- The soft ground face of one plastic track link on a 105 kg robot that carries up to 10 kg over floors, kerbs and wet ramps.
- Datum: the plane of the link's two hinge pins, 50.8 mm apart.
- The link is glass-filled nylon, 110 mm wide. Its web's ground face lies 7 mm above the datum; the web is 2.5 mm thick and may be pierced.
- The hinge knuckles leave 35.6 mm of flat web between them and reach as high as the web.
- Two 8 mm screw bosses under the web, 30 mm to each side of the middle, must stay whole.
- Load: about 190 N on a link under one wheel, with side scrub whenever the robot turns.
- 3,200 a year.

Turning scrubs the tread sideways, so glue alone is a poor hold. I mould TPU over the finished link, where five pegs pass through the web. They widen from 4.4 mm at the ground face to 5.6 mm behind it, so the tread can't pull off. They lie at 0, 18 and 42 mm from the middle, clear of the bosses.

At 3,200 a year a mould is worth its price. A 1.5 mm skin, 26 × 94 mm, joins three blocks of 24 × 26 mm, so the knuckles stay free to hinge. The blocks rise to 13.6 mm above the pins.

Each block is dimpled down to the skin. This leaves rims about 4 mm wide, which cool evenly and give more edges to grip with. Under 190 N the rims press with about 0.2 MPa. Sides have 3° of draft.

The model, in FreeCAD:

```python
"""Track tread."""

import math

import FreeCAD as App
import Part
from FreeCAD import Vector

LINK_PITCH = 50.8
KNUCKLE_R = 7
LINK_WEB = 2.5
TREAD_TOP = 13.6
TREAD_LENGTH = 24
TREAD_WIDTH = 26
TREAD_STEP = 32
TREAD_SKIN = 1.5
TREAD_PEG = 5


def rounded_rectangle(length, width, radius, center):
    """A closed wire, parallel to XY, with rounded corners"""
    x, y = length / 2, width / 2
    cx, cy = x - radius, y - radius
    up = Vector(0, 0, 1)
    edges = [
        Part.makeLine(center + Vector(x, -cy, 0), center + Vector(x, cy, 0)),
        Part.makeCircle(radius, center + Vector(cx, cy, 0), up, 0, 90),
        Part.makeLine(center + Vector(cx, y, 0), center + Vector(-cx, y, 0)),
        Part.makeCircle(radius, center + Vector(-cx, cy, 0), up, 90, 180),
        Part.makeLine(center + Vector(-x, cy, 0), center + Vector(-x, -cy, 0)),
        Part.makeCircle(radius, center + Vector(-cx, -cy, 0), up, 180, 270),
        Part.makeLine(center + Vector(-cx, -y, 0), center + Vector(cx, -y, 0)),
        Part.makeCircle(radius, center + Vector(cx, -cy, 0), up, 270, 360),
    ]
    return Part.Wire(edges)


def tapered_block(length, width, radius, center, amount, taper):
    """A rounded block that narrows from center along z; a negative amount goes down"""
    inset = abs(amount) * math.tan(math.radians(taper))
    start = rounded_rectangle(length, width, radius, center)
    end = rounded_rectangle(
        length - 2 * inset, width - 2 * inset, radius - inset, center + Vector(0, 0, amount)
    )
    return Part.makeLoft([start, end], True, True)


def tread_pegs():
    """The pegs that key the tread into the link's web; they widen toward the tyre"""
    return [
        Part.makeCone(
            TREAD_PEG / 2 + 0.3,
            TREAD_PEG / 2 - 0.3,
            LINK_WEB,
            Vector(LINK_PITCH / 2, y, KNUCKLE_R - LINK_WEB),
        )
        for y in (-42, -18, 0, 18, 42)
    ]


def make_track_tread():
    """Three dimpled blocks on a common skin, moulded over the link."""
    skin = KNUCKLE_R + TREAD_SKIN
    tread = tapered_block(
        TREAD_LENGTH + 2,
        2 * TREAD_STEP + TREAD_WIDTH + 4,
        4,
        Vector(LINK_PITCH / 2, 0, KNUCKLE_R),
        TREAD_SKIN,
        3,
    )
    blocks = []
    for y in (-TREAD_STEP, 0, TREAD_STEP):
        block = tapered_block(
            TREAD_LENGTH, TREAD_WIDTH, 3, Vector(LINK_PITCH / 2, y, skin), TREAD_TOP - skin, 3
        )
        dimple = tapered_block(
            TREAD_LENGTH - 9,
            TREAD_WIDTH - 9,
            2,
            Vector(LINK_PITCH / 2, y, TREAD_TOP),
            skin - TREAD_TOP,
            3,
        )
        blocks.append(block.cut(dimple))
    return tread.multiFuse(blocks + tread_pegs()).removeSplitter()


result = make_track_tread()
Part.show(result)
```
